- Closes one end of the base frame under a walk-in gas purifier cabinet. The base is 2,600 mm wide outside and stands on an indoor floor.
- Datum: outer face, middle of the width, floor level.
- Side members: 200 mm high, 100 mm wide, ending at the corners in upright 45° planes.
- A 6 mm floor plate meets the inner top edge, its top at 200 mm.
- The cabinet's sill, 5 mm thick, lies on top from 30 to 80 mm behind the outer face. M10 screws hold it, 800 mm each side of the middle and 58 mm behind the outer face.
- Lifting: 9 tonnes hang from four points on the side members, 60% on one side, pulling 150 mm outside the member's middle. Allow for all of that twist bending this part: 9,000 x 9.81 x 0.6 / 2 x 0.15 = 4.0 kN·m.
- 40 a year.

The part has to continue the side members round a corner, hold the sill down and take 4.0 kN·m in the lift. I use 200 x 100 x 6 hollow section in S235, sawn to 2,600 mm over the outer face.

Both ends are mitred at 45°. With a square joint one tube would end open at the corner and need a cap; here the weld closes both.

The weakest section is at a screw hole, where about 165 cm³ is left: 4.0 kN·m / 165 cm³ = 24 MPa.

Nobody can hold a nut inside a closed tube, so the two M10 holes are tapped in the top wall. Its 6 mm gives four turns of thread. They are tapped after welding, because the frame pulls as it cools. The tube's rounded top edge leaves a groove for the floor plate's weld.

The model, in OpenSCAD:

```openscad
// Base end rail. The origin is on the outer face, at the middle of the length and of the height,
// 100 mm above the floor; x runs along the rail, y points up and z outward.

$fn = 96;

WIDTH = 2600;
BASE_H = 200;
BASE_W = 100;
BASE_WALL = 6;
ANGLE_LINE = 58;  // from the outer face back to the sill's screws
END_BOLTS = [-800, 800];
BOLT_D = 10;
ALONG_Y = [-90, 0, 0];
eps = 0.01;

module rounded_rectangle(w, h, r) {
    offset(r = r) square([w - 2 * r, h - 2 * r], center = true);
}

// A hollow section whose outer face lies on y = 0 of the profile.
module hollow(w, depth, wall) {
    translate([0, -depth / 2]) difference() {
        rounded_rectangle(w, depth, 1.5 * wall);
        rounded_rectangle(w - 2 * wall, depth - 2 * wall, 0.5 * wall);
    }
}

module bore(d, z0, z1) {
    translate([0, 0, z0 - eps]) cylinder(d = d, h = z1 - z0 + 2 * eps);
}

// The rail seen from above, mitred at both ends.
module plan(length, depth) {
    polygon([
        [-length / 2, 0],
        [depth - length / 2, -depth],
        [length / 2 - depth, -depth],
        [length / 2, 0]
    ]);
}

module base_end_rail(length, h, depth, wall) {
    difference() {
        intersection() {
            rotate([90, 0, 90])
                linear_extrude(length, center = true) hollow(h, depth, wall);
            rotate([90, 0, 0])
                linear_extrude(2 * h, center = true) plan(length, depth);
        }
        for (x = END_BOLTS)
            rotate(ALONG_Y) translate([x, ANGLE_LINE, 0])
                bore(BOLT_D, h / 2 - wall, h / 2);
    }
}

base_end_rail(WIDTH, BASE_H, BASE_W, BASE_WALL);
```
